This part closes the underside of a foamed freezer body, 826 mm wide and 850 mm deep, and becomes one skin of its 110 mm insulated floor. Coordinates run from the middle of the front edge, x to the right and y to the back.

It lies under the side walls' inward flanges, which hold M6 nuts at x = ±396, y = 130 and 730. The base's sides are bolted up through it there. The chamber above holds 1,800 N.

Four copper pipes come down at y = 725, at x = -320, -177, -20 and 45. The thickest is 9.5 mm. Below the body each is already bent to the rear and ends at y = 770. The part is fitted from below after the pipes, and before foaming. A 12 mm plastic sleeve passes at (-200, 745) and a 12 mm steel tube at (194, 785). The machine bay below is warm and can be damp. Quantity: 1,500 a year.

Once foamed, floor and liner act as a sandwich, so the skin hardly works: 1,800 × 792 / 8 / 110 mm / 850 mm² is about 2 MPa. A flat 1 mm DC01 sheet is enough. It is laser-cut to the full 826 x 850 mm, with no bends, and powder coated against damp.

The pipes decide the openings. Round holes would not pass over tails that are already bent, so each gets a slot 16 mm wide and 61 mm long, from y = 717 to 778. The sheet then goes straight up over all four. A 9.5 mm pipe has about 3 mm each side. Foil tape shuts the slots before the foam is shot.

The sleeve's hole is 12.2 mm, close enough to seal with a bead. The steel tube's is 14 mm, which allows for its bend tolerance. Foil tape shuts the 1 mm gap round it too, before the foam is shot. Four 6.6 mm holes take the M6 bolts.

The model, in OpenSCAD:

```openscad
// Deck. The origin is the middle of the body's front, so the sheet's underside lies at z = -760.

$fn = 96;

WIDTH = 826;
DEPTH = 850;
BODY_H = 1520;
SKIN = 1;
HW = WIDTH / 2;
HH = BODY_H / 2;
FOAM_Y = 745;
DECK_BOLTS = [for (s = [-1, 1], y = [130, 730]) [s * 396, y]];
PROBE_X = 194;
GUIDE = [12, 1, 36];
GUIDE_Y = 785;
SENSOR_D = 10;
SENSOR_SLEEVE_D = SENSOR_D + 2;
SENSOR_HOLE = SENSOR_SLEEVE_D + 0.2;
EXCHANGER = [-200, FOAM_Y, -540];
EXCHANGER_PORTS = [42, 20, 77];
LOW_Y = FOAM_Y - EXCHANGER_PORTS[1];  // where all four pipes come down
TAILS = [-320, -177, -20, 45];  // where they pass the deck
TAIL_END = 770;
TAIL_SLOT = 16;

module holes(d, points) {
    for (p = points)
        translate(p) circle(d = d);
}

translate([0, 0, -HH])
linear_extrude(SKIN)
difference() {
    translate([-HW, 0]) square([WIDTH, DEPTH]);
    holes(6.6, DECK_BOLTS);
    // the pipes' tails pass these slots, which foil tape then shuts
    for (x = TAILS)
        hull() holes(TAIL_SLOT, [[x, LOW_Y], [x, TAIL_END]]);
    holes(GUIDE[0] + 2, [[PROBE_X, GUIDE_Y]]);
    holes(SENSOR_HOLE, [[EXCHANGER[0], EXCHANGER[1]]]);
}
```
